A rover swims and crawls on hollow drums with screw blades welded round them. This part is one length of right-handed blade on the straight drum.

- Drum: 485 mm outside diameter, 4 mm aluminium skin. Two lengths in a row cover its 660 mm.
- At each end it meets another length of blade, with 850 mm lead and a tip radius of 320 mm.
- Peak torque of 400 N m can all land on one stone at the tip. With friction of 0.4 that presses on the blade's face with 1.65 kN; at the rated 210 N m it is 0.87 kN.
- In a jam the blade should give way before the drum.
- Mud, gravel and ice; always wet.
- 144 a year, from a shop without casting dies.

A helix this size can be pressed from flat sheet. A ring sector is cut by laser from 5052-H32, pressed to the 850 mm lead and trimmed. One length covers 330 mm of drum, or 140 degrees, so two make a full run with a single butt weld between them. The inner edge stands 0.1 mm off the drum and each end stops 0.05 degrees short, to leave room for the welds.

Thickness is a compromise. The blade stands 77.5 mm high. If a load at the tip spreads over 155 mm of root, 6 mm sheet sees 1,650 x 77.5 x 6 / (155 x 36) = 138 MPa at peak and about 72 at rated torque.

Beside a weld this alloy is only sure of about 65 MPa. A peak jam will therefore bend the blade, but at an estimated 120 MPa the drum's skin may give with it. Rated torque on a single stone has no margin either. Both need a bench test.

CAD program (CadQuery, mm):

```python
"""Right-hand blade."""

import math
import cadquery as cq

ROOT_GAP = 0.1  # between pieces that are welded along a curve
DRUM_HALF = 330
DRUM_R = 242.5
LEAD = 850
TIP_R = 320
BLADE = 6
MID_SPAN = 360 * DRUM_HALF / LEAD
BUTT = 0.05  # degrees left open at each end of a segment, for the butt weld


def along_axis(radius, thick):
    """How far a blade of that thickness measures along the screw, at that radius."""
    return thick * math.hypot(1, LEAD / (2 * math.pi * radius))


def flight(radii, angles, faces=(-BLADE / 2, BLADE / 2)):
    """A right-handed helical band; its middle passes the x axis, and faces are its two sides' distances from that middle."""
    stations = (radii[0], sum(radii) / 2, radii[1])
    lower, upper = ([(r, along_axis(r, face)) for r in stations] for face in faces)
    helix = cq.Wire.makeHelix(LEAD, LEAD * (angles[1] - angles[0]) / 360, stations[1])
    return (
        cq.Workplane("XZ")
        .moveTo(*lower[0])
        .threePointArc(lower[1], lower[2])
        .lineTo(*upper[2])
        .threePointArc(upper[1], upper[0])
        .close()
        .sweep(helix, isFrenet=True)
        .rotate((0, 0, 0), (0, 0, 1), angles[0])
        .translate((0, 0, LEAD * angles[0] / 360))
    )


def make_right_hand_blade():
    return flight((DRUM_R + ROOT_GAP, TIP_R), (BUTT - MID_SPAN / 2, MID_SPAN / 2 - BUTT))


result = make_right_hand_blade()
```
